A drum with 30 kg of liquid feed hangs under a moving greenhouse machine, between two of these uprights; 400 are made a year. Heights are from the underside of the drum's tray. The tray, of 2 mm sheet with 2 mm inside bend radii, is held by M6 bolts at 19 and 38 mm. A band round the drum is bolted fore and aft at 533 mm. Brackets on the machine take M6 bolts at 1,305 and 1,379 mm.

Tray walls and brackets both lie 152.5 mm from the drum's centre plane, outside the upright, and the drum's ribs reach 126.5 mm. Pipework begins 1,401 mm up. The drum and tray weigh 34 kg together, and a sudden stop pushes on them with 100 N fore and aft, 350 mm up. Fertiliser gets splashed about.

Between drum and tray wall there are 26 mm, so 25 mm square tube is the largest standard size that fits. The weight, about 165 N a side, is nothing to it. The stop decides: 50 N x 955 mm makes 48 N m at the lower bracket bolt, and with a 1.5 mm wall that is 49 MPa in stainless 304.

The tube starts 6 mm above the datum, which keeps its foot off the tray's bend radius. It is 1,387 mm long and ends 8 mm below the pipework.

All holes are drilled in one jig. Each is 6.6 mm through, and opened to 10.5 mm in one wall, so that a spacer sleeve can go in and the bolts can be tightened without crushing the tube. The band's hole runs at right angles to the other four.

The model, in build123d:

```python
"""Cradle upright. Its foot lies on z = 0, which is 6 mm above the underside of the drum's tray."""

from build123d import *

CLEAR = {3: 3.4, 4: 4.5, 5: 5.5, 6: 6.6, 8: 9, 10: 11}
SLEEVE = {6: 10, 8: 12, 10: 14}
SLEEVE_PLAY = 0.5
TURRET_Z, TIP_REACH, EXTENSION = -68, 54, 50
PIPE_Z = TIP_REACH + EXTENSION - TURRET_Z
RAIL_Z = PIPE_Z + 1850
BEAM_H = 120
BEAM_TOP = RAIL_Z - 205
BEAM_UNDER = BEAM_TOP - BEAM_H
UPRIGHT = 25
UPRIGHT_WALL = 1.5
UPRIGHT_R = 3
GUSSET_TIP = (-42, 60)
UPRIGHT_BOLTS = (-28, 46)
TRAY_Z = PIPE_Z + 192
TRAY_T = 2
TRAY_BOLTS = (19, 38)
UPRIGHT_FOOT = TRAY_Z + 3 * TRAY_T
UPRIGHT_L = BEAM_UNDER + GUSSET_TIP[1] - UPRIGHT_FOOT
UPRIGHT_HOLES = [TRAY_Z + z - UPRIGHT_FOOT for z in TRAY_BOLTS] + [BEAM_UNDER + z - UPRIGHT_FOOT for z in UPRIGHT_BOLTS]
BAND_Z = PIPE_Z + 725
X, Y, Z = Vector(1, 0, 0), Vector(0, 1, 0), Vector(0, 0, 1)
CUT = Mode.SUBTRACT


def drill(d, points, along, length):
    """Holes of that length, centred on the points."""
    with Locations(*[Plane(p, z_dir=along) for p in points]):
        Cylinder(d / 2, length, mode=CUT)


def pad(w, h, r, z0, z1, at=(0, 0), mode=Mode.ADD):
    """A rectangle with round corners, extruded along z."""
    with BuildSketch(Plane((*at, z0))) as outline:
        RectangleRounded(w, h, r)
    extrude(outline.sketch, amount=z1 - z0, mode=mode)


def square_tube(size, wall, r, z0, z1):
    pad(size, size, r, z0, z1)
    pad(size - 2 * wall, size - 2 * wall, r - wall, z0, z1, mode=CUT)


def sleeved_holes(size, d, heights, way=X):
    """Bolt holes across a tube on the z axis; on that side they are opened out for a sleeve."""
    drill(CLEAR[d], [z * Z for z in heights], way, 2 * size)
    drill(SLEEVE[d] + SLEEVE_PLAY, [z * Z + way * size / 2 for z in heights], way, size)


with BuildPart() as upright:
    square_tube(UPRIGHT, UPRIGHT_WALL, UPRIGHT_R, 0, UPRIGHT_L)
    sleeved_holes(UPRIGHT, 6, UPRIGHT_HOLES)
    sleeved_holes(UPRIGHT, 6, [BAND_Z - UPRIGHT_FOOT], Y)

result = upright.part
```
